The radio antenna of a quadcopter is a T: a bar 148 mm wide, 4.8 mm thick over its middle 42 mm, with a thin lead from its centre. Hold it level across the tail.

Datum: midway between the rear standoffs on the floor plate's upper face, x left, y aft, z up. The standoffs are 5 mm round, knurled outside, at (±12.8, 0). Round each lies a soft ear 1.6 mm thick, on which your part can stand. The metal floor ends at y = 3.7; keep the antenna at least 6 mm behind it.

Two cable plugs stick out aft to y = -3.8 at x = ±13, from z = 12 upward. They are already in place when your part comes down over the standoffs. The antenna must be replaceable with its lead attached. Build rate: 3,000 a year.

Nothing here carries load, so push fits will do. I mould it in TPU: two sleeves, bored 4.92 mm for the 5 mm standoffs, stand on the ears and are joined by a bar of 3 x 2 mm.

The sleeves end at z = 11.5, half a millimetre under the plugs. On the way down they have to pass them, so each sleeve is cut flat at y = -3.5, which clears the plugs by 0.3 mm and still leaves 1 mm of wall.

From each sleeve an arm 4.5 mm wide runs back to an eye at y = 14, z = 5.5. The antenna's front then lies 7.9 mm behind the metal floor. The eyes are bored 4.5 mm, so they pinch the 4.8 mm bar. They are open underneath with a flared 3.6 mm mouth, and the antenna snaps in from below without its lead being threaded through.

The model, in CadQuery:

```python
"""Dipole holder. Drawn in the aircraft's coordinates: the brief's datum lies at (0, 87, 7.5), and the axes point the same way."""

import cadquery as cq

BOTTOM_T = 2.5
POST_D = 5
BOTTOM_Z = 5
ARM_Z = BOTTOM_Z + BOTTOM_T
TAIL_POST = (12.8, 87)
SLEEVE_R, SOFT_GRIP = 4.4, 0.08  # the standoffs' knurl adds about 0.2 to the grip
DIPOLE_GRIP = 0.3
DIPOLE_MOUTH = 3.6
CRADLE_WALL = 1.6
VIDEO_Z = ARM_Z + CRADLE_WALL
DIPOLE_Y, DIPOLE_Z, DIPOLE_D, HOLDER_IN, HOLDER_OUT, HOLDER_H = 101, 13, 4.8, 12.5, 17, 11.5


def pair(x, y):
    return [(x, y), (-x, y)]


def dipole_eye():
    """The room in an eye. It is open underneath, so that the dipole snaps in with its lead on"""
    half = DIPOLE_MOUTH / 2
    return (
        cq.Workplane("YZ", origin=(HOLDER_IN, DIPOLE_Y, DIPOLE_Z))
        .circle((DIPOLE_D - DIPOLE_GRIP) / 2)
        .extrude(HOLDER_OUT - HOLDER_IN)
        .polyline([(half, 0), (half, -2.2), (half + 1.2, -5.5), (-half - 1.2, -5.5), (-half, -2.2), (-half, 0)])
        .close()
        .extrude(HOLDER_OUT - HOLDER_IN)
    )


x, y = TAIL_POST

arm = (
    cq.Workplane("YZ", origin=(HOLDER_IN, DIPOLE_Y, DIPOLE_Z))
    .circle(4.8)
    .extrude(HOLDER_OUT - HOLDER_IN)
    .moveTo((y - DIPOLE_Y) / 2, 0)
    .rect(DIPOLE_Y - y, 2 * (DIPOLE_Z - VIDEO_Z))
    .extrude(HOLDER_OUT - HOLDER_IN)
    .cut(dipole_eye())
)

# flats that pass the pigtail plugs
flats = cq.Workplane("XY", origin=(0, y - SLEEVE_R, VIDEO_Z)).box(4 * x, 1.8, HOLDER_H, centered=(True, True, False))
bridge = cq.Workplane("XY", origin=(0, y, VIDEO_Z)).box(2 * x, 3, 2, centered=(True, True, False))
bores = (
    cq.Workplane("XY")
    .pushPoints(pair(x, y))
    .circle((POST_D - SOFT_GRIP) / 2)
    .extrude(ARM_Z + HOLDER_H)
)

holder = (
    cq.Workplane("XY", origin=(0, 0, VIDEO_Z))
    .pushPoints(pair(x, y))
    .circle(SLEEVE_R)
    .extrude(ARM_Z + HOLDER_H - VIDEO_Z)
    .cut(flats)
    .union(bridge)
    .union(arm)
    .union(arm.mirror("YZ"))
    .cut(bores)
)

result = holder
```
